This is the lower case of a hand-worked controller, about 80 g in all, that stands on a desk, on a 0.5 mm micro-suction pad stuck to its underside. The datum is the centre of its underside, with x toward the back. A deck closes it at z = 8, with 2.6 mm pegs, 2.4 mm long, at (-4, ±24.5) and 2.9 mm tapping screws reaching 5.9 mm down at (2.5, ±21.5).

Inside lies a 1.6 mm circuit board, underside at z = 3.4, within x = -15 to 25 and y = ±19. It has M2 screw holes at (-3, ±12) and buttons pressed with 3.5 N at (12, ±12.6). At the back it needs an opening 14 mm wide and 8.4 mm high, centred on z = 6.6, for a USB-C supply plug at y = -13, and one for four servo plugs, 10.2 mm wide together, at y = 1.5, with their undersides at z = 5.

Two potentiometers, 9.5 mm square and 4.8 mm high, stand shaft up at (26.3, ±31) under thumb levers whose 18 mm hubs start at z = 6.7. They are wired to the board, with plugs that enter sockets at (3.5, ±9.5) from the sides. It must also screw to a bench. Limit: 120 x 120 mm with the levers; 100 a year.

The outline follows what it holds: a 60 mm disc for board and deck, and a 12.2 mm radius lobe round each lever, 86.4 mm over both. It is printed in PLA with the hollow up, at 90% infill, because weight steadies it under the hand.

The board rests on a ledge and two bosses with brass inserts. A 3.5 mm prop stands under each button, so a press doesn't bend the board.

Each potentiometer is pressed between crush ribs onto a 1.6 mm floor and can be pulled out by its shaft. Above it, an 18.3 mm well surrounds the lowest 1.3 mm of the lever's hub, with 0.15 mm of play a side. It stops a hard sideways push, but the thumb pushes about 4 mm higher, so the sensor's shaft still bears the tilt. Channels 7 mm wide lead the wires to the board.

One deck peg gets a round hole and the other a slot 0.6 mm longer, which takes up printing error in their spacing. Two insert holes underneath, 48 mm apart, take bench screws.

The part in build123d (millimetres):

```python
"""Master base."""

from math import acos, atan2, cos, degrees, dist, radians, sin
from build123d import *

FIT = 0.15  # a side, where a printed pocket locates a part
PLAY = 0.25  # a side, beside the row of servo plugs
CRUSH, CRUSH_RIB_D = 0.15, 1.4  # by which each crush rib is tight, so that it takes up the scatter of a print
LEAD_IN = 0.4
LAYER = 0.2
PILOT = 0.8  # pilot hole of a tapping screw, times its diameter
THROUGH = 60  # deeper than any piece is thick
CASE_SCREW = (2.9, 9.5, 5.5, 2.4)
INSERT_D, INSERT_L = 3, 3
DISC_D = 60
POT_W = 9.5
POT_T = 4.8
PITCH = 2.54
POT_RIB_PITCH = 6
MASTER_H = 8
MASTER_ROUND = 0.6
LOBE, LOBE_R, LOBE_BLEND = (26.3, 31), 12.2, 10
DECK_SCREW = (2.5, 21.5)
DECK_PEG = (-4, 24.5)
MASTER_FIXING = (10, 24)  # two inserts underneath, to screw the case to a bench
BUTTON = (12, 12.6)
ROOM = [(-15.5, 6), (-5, 16), (6.5, 16), (9.5, 19.5), (25.5, 19.5)]  # half of the hollow for the board
FLOOR, CEILING = 1.8, 13
POT_Z, POT_TURN, WIRE_WAY_W = 1.6, 45, 7
HUB_D = 18
JOURNAL_LEAD = 0.3
PEG_D = 2.6
PEG_H = 2.4
PEG_SLOT = 0.6  # by which the second peg's hole is longer
BOARD_Z, BOARD_T, BOARD_GAP = 3.4, 1.6, 0.5
BOARD_TOP = BOARD_Z + BOARD_T
BOARD_EDGE = ROOM[-1][0] - BOARD_GAP
BOARD_SCREW = (-3, 12)
BOARD_BOSS_D = 6.5
BOARD_LEDGE = 1.2
TACT_STEM = 3.5
HEADER = (21, 1.5)
SERVOS = 4
USB = (21.6, -13)
USB_H = 3.16
USB_PLUG = (14, 8.4)  # room for a USB type C overmould
SOCKETS = [(-8.5, 3.5, 0), (-8.5, -3.5, 0), (3.5, 9.5, 90), (3.5, -9.5, -90)]  # JST SH sockets on the circuit board: x, y and turn; the last two take the levers' plugs
SOCKET_W = 5
UP = (Align.CENTER, Align.CENTER, Align.MIN)
DOWN = (Align.CENTER, Align.CENTER, Align.MAX)


def polar(radius, angle, centre=(0, 0)):
    return (centre[0] + radius * cos(radians(angle)), centre[1] + radius * sin(radians(angle)))


def bearing(start, end):
    return degrees(atan2(end[1] - start[1], end[0] - start[0]))


def both_sides(point):
    return [(point[0], -point[1]), (point[0], point[1])]


def blend(first, second, radius):
    """The hollow arc that joins two circles of an outline running anticlockwise."""
    (a, ra), (b, rb) = first, second
    span = dist(a, b)
    turn = degrees(acos((span**2 + (ra + radius) ** 2 - (rb + radius) ** 2) / (2 * span * (ra + radius))))
    return polar(ra + radius, bearing(a, b) - turn, a), -radius


def arc_outline(circles):
    """A face bounded by arcs of circles that touch in turn; a hollow arc has a negative radius."""
    joints = [Vector(a) + (Vector(b) - Vector(a)) * (ra / (ra - rb)) for (a, ra), (b, rb) in zip(circles, circles[1:] + circles[:1])]
    with BuildSketch() as outline:
        with BuildLine():
            for k, (centre, radius) in enumerate(circles):
                start, end = (bearing(centre, tuple(joint)) for joint in (joints[k - 1], joints[k]))
                CenterArc(centre, abs(radius), start, (end - start) % 360 - (360 if radius < 0 else 0))
        make_face()
    return outline.sketch


def ribbed_pocket(length, width, play, depth, side_pitch, end_pitch=None, lead=LEAD_IN):
    """A pocket from z = 0 downward for a case of that size; pairs of crush ribs on its sides and ends take up the play."""
    beyond = CRUSH_RIB_D - 2 * CRUSH
    with BuildPart() as pocket:
        with BuildSketch():
            Rectangle(length + 2 * play, width + 2 * play)
            with GridLocations(side_pitch, width + beyond, 2, 2):
                Circle(CRUSH_RIB_D / 2, mode=Mode.SUBTRACT)
            if end_pitch:
                with GridLocations(length + beyond, end_pitch, 2, 2):
                    Circle(CRUSH_RIB_D / 2, mode=Mode.SUBTRACT)
        extrude(amount=-depth)
        with BuildSketch():
            Rectangle(length + 2 * (play + lead), width + 2 * (play + lead))
        extrude(amount=-(lead + play + CRUSH + LAYER), taper=45)
    return pocket.part


def peg_slot():
    """The slot for the second of two pegs, from its mouth at z = 0 downward; its x points at the first peg."""
    with BuildPart() as slot:
        with BuildSketch():
            SlotCenterToCenter(PEG_SLOT, PEG_D + 2 * FIT)
        extrude(amount=-PEG_H - LEAD_IN)
        with BuildSketch():
            SlotCenterToCenter(PEG_SLOT, PEG_D + 2 * LEAD_IN)
        extrude(amount=FIT - LEAD_IN, taper=45)
    return slot.part


DISC = ((0, 0), DISC_D / 2)
NEAR_LOBE, FAR_LOBE = ((centre, LOBE_R) for centre in both_sides(LOBE))
LOBED = [DISC, blend(DISC, NEAR_LOBE, LOBE_BLEND), NEAR_LOBE, blend(NEAR_LOBE, DISC, LOBE_BLEND), DISC, blend(DISC, FAR_LOBE, LOBE_BLEND), FAR_LOBE, blend(FAR_LOBE, DISC, LOBE_BLEND)]
LOBE_POTS = [Pos(LOBE[0], side * LOBE[1], POT_Z) * Rot(0, 0, side * POT_TURN) for side in (-1, 1)]


def room_outline(gap=0.0):
    with BuildSketch() as room:
        Polygon(*[(x, -y) for x, y in ROOM], *reversed(ROOM), align=None)
        if gap:
            offset(amount=-gap, kind=Kind.INTERSECTION)
        fillet(room.vertices(), 1)
    return room.sketch


def rear_windows():
    """The windows in the master's back: one for the supply plug, and one that closes round the four servo plugs and spares their pins."""
    with BuildPart() as windows:
        for y, width, sill in ((USB[1], USB_PLUG[0], BOARD_TOP + (USB_H - USB_PLUG[1]) / 2), (HEADER[1], SERVOS * PITCH + 2 * PLAY, BOARD_TOP - LAYER)):
            with Locations((BOARD_EDGE, y, sill)):
                Box(THROUGH, width, CEILING - sill, align=(Align.MIN, Align.CENTER, Align.MIN))
    return windows.part


with BuildPart() as base:
    extrude(arc_outline(LOBED), MASTER_H, dir=(0, 0, 1))
    chamfer(base.edges().group_by(Axis.Z)[0], LEAD_IN)
    fillet(base.edges().group_by(Axis.Z)[-1], MASTER_ROUND)
    extrude(Pos(0, 0, FLOOR) * room_outline(BOARD_LEDGE), MASTER_H, dir=(0, 0, 1), mode=Mode.SUBTRACT)
    extrude(Pos(0, 0, BOARD_Z) * room_outline(), MASTER_H, dir=(0, 0, 1), mode=Mode.SUBTRACT)
    with Locations((0, 0, FLOOR)):
        with Locations(*both_sides(BUTTON)):  # props under the buttons
            Cylinder(TACT_STEM / 2, BOARD_Z - FLOOR, align=UP)
        with Locations(*both_sides(BOARD_SCREW)):
            Cylinder(BOARD_BOSS_D / 2, BOARD_Z - FLOOR, align=UP)
    with Locations(*both_sides(BOARD_SCREW)):
        Hole(INSERT_D / 2)
    with Locations(*LOBE_POTS):
        Box(LOBE_R + WIRE_WAY_W + 2, WIRE_WAY_W, MASTER_H, align=(Align.MAX, Align.CENTER, Align.MIN), mode=Mode.SUBTRACT)
        with Locations((0, 0, POT_T)):
            add(ribbed_pocket(POT_W, POT_W, FIT, POT_T, POT_RIB_PITCH), mode=Mode.SUBTRACT)
    with Locations(*[(x, y, MASTER_H) for x, y in both_sides(LOBE)]):  # each lever's hub runs in a well
        Cylinder(HUB_D / 2 + FIT, MASTER_H - POT_Z - POT_T, align=DOWN, mode=Mode.SUBTRACT)
        Cone(HUB_D / 2 + FIT, HUB_D / 2 + FIT + JOURNAL_LEAD, JOURNAL_LEAD, align=DOWN, mode=Mode.SUBTRACT)
    with Locations(*both_sides(MASTER_FIXING)):
        Cylinder(INSERT_D / 2, INSERT_L + 1, align=UP, mode=Mode.SUBTRACT)
    with Locations(*[(x, y, BOARD_TOP) for x, y in both_sides((SOCKETS[2][0] - SOCKET_W / 2 - LEAD_IN, ROOM[2][1]))]):  # the levers' plugs go in and their wires turn here
        Box(2 * SOCKET_W, 4.6, MASTER_H, align=(Align.MIN, Align.CENTER, Align.MIN), mode=Mode.SUBTRACT)
    with Locations(*[(x, y, MASTER_H) for x, y in both_sides(DECK_SCREW)]):
        CounterSinkHole(PILOT * CASE_SCREW[0] / 2, CASE_SCREW[0] / 2, MASTER_H - 0.8, 90)
    near_peg, far_peg = both_sides(DECK_PEG)
    with Locations((*near_peg, MASTER_H)):
        CounterSinkHole(PEG_D / 2 + FIT, PEG_D / 2 + LEAD_IN, PEG_H + LEAD_IN, 90)
    add(Pos(*far_peg, MASTER_H) * Rot(0, 0, bearing(far_peg, near_peg)) * peg_slot(), mode=Mode.SUBTRACT)
    add(rear_windows(), mode=Mode.SUBTRACT)

result = base.part
```
